- One of a pair of struts that carry a landing wheel's load up to the wing.
- Datum: pod centreline, heights from the wing's underside.
- Foot: on the flat top of a beam at -964.6 mm, 36 mm off centre. The beam's edge is at 50.8 mm.
- Head: under a square cross tube 31.75 mm wide, at -70.9 mm, 124 mm off centre.
- In a touchdown at 1 m/s the pair takes 6.3 kN upward and 1.5 kN sideways, both at the ground, close to where the two struts' lines meet.
- Beam and cross tube are of 6061 aluminium.
- 48 a year.

Because the struts' lines meet near the ground, a side load puts almost pure pull and push in them. Each leans 5.6°, so the side load gives 1.5 / (2 × sin 5.6°) = 7.7 kN. With half of the 6.3 kN upward, the pushed one carries 10.8 kN.

A square tube of 25.4 × 1.5 mm in 6061-T6 matches its neighbours for welding. It leaves 3 mm each side under the cross tube for a weld bead, and its foot just fits on the beam, 2 mm from the edge. Buckling with hinged ends comes at 11.6 kN over 898 mm, only 7% above the load, and welded ends raise that: with just the foot held, the effective length is about 0.8 of the whole, which gives 18 kN.

Both ends are sawn to the same 5.6° bevel, so one setting does both. Welding closes the tube, so a 3 mm hole through both walls lets the hot air out. The stress there is 10.8 kN / 134 mm² = 81 MPa.

The part in build123d (millimetres):

```python
"""Post: a tube along X, with the middle of its foot at the origin and its head toward +X. Z faces the pod's centreline."""

import math
from build123d import *

POST_W = 25.4
CROSS_W = 31.75
FRAME_WALL = 1.5
POST_FOOT = 36
POST_HEAD = 124
VENT_D = 3
VENT_AT = 100
POD_PIN_Z = -55
KEEL_TOP = -964.6


def sin(degrees):
    return math.sin(math.radians(degrees))


def cos(degrees):
    return math.cos(math.radians(degrees))


POST_TOP = POD_PIN_Z - CROSS_W / 2
POST_LEAN = math.degrees(math.atan2(POST_HEAD - POST_FOOT, POST_TOP - KEEL_TOP))
POST_L = (POST_TOP - KEEL_TOP) / cos(POST_LEAN)


def bored(places, d, z0, z1, plane=Plane.XY):
    """Round bars from z0 to z1 at places on a plane, to be taken out of a piece."""
    return [Solid.make_cylinder(d / 2, z1 - z0, Plane(plane.from_local_coords((x, y, z0)), z_dir=plane.z_dir)) for x, y in places]


def box_tube(w, h, start, end, wall=FRAME_WALL):
    """A frame tube along X, w wide in y and h high in z."""
    with BuildPart() as piece:
        with BuildSketch(Plane.YZ.offset(start)):
            Rectangle(w, h)
            Rectangle(w - 2 * wall, h - 2 * wall, mode=Mode.SUBTRACT)
        extrude(amount=end - start)
    return piece.part


w = POST_W
h = POST_W
length = POST_L
foot = -POST_LEAN
head = -POST_LEAN

with BuildPart() as piece:
    add(box_tube(w, h, -w, length + w))
    split(bisect_by=Plane((0, 0, 0), z_dir=(cos(foot), 0, -sin(foot))))
    split(bisect_by=Plane((length, 0, 0), z_dir=(-cos(head), 0, sin(head))))
    add(bored([(VENT_AT, 0)], VENT_D, -h, h), mode=Mode.SUBTRACT)

result = piece.part
```
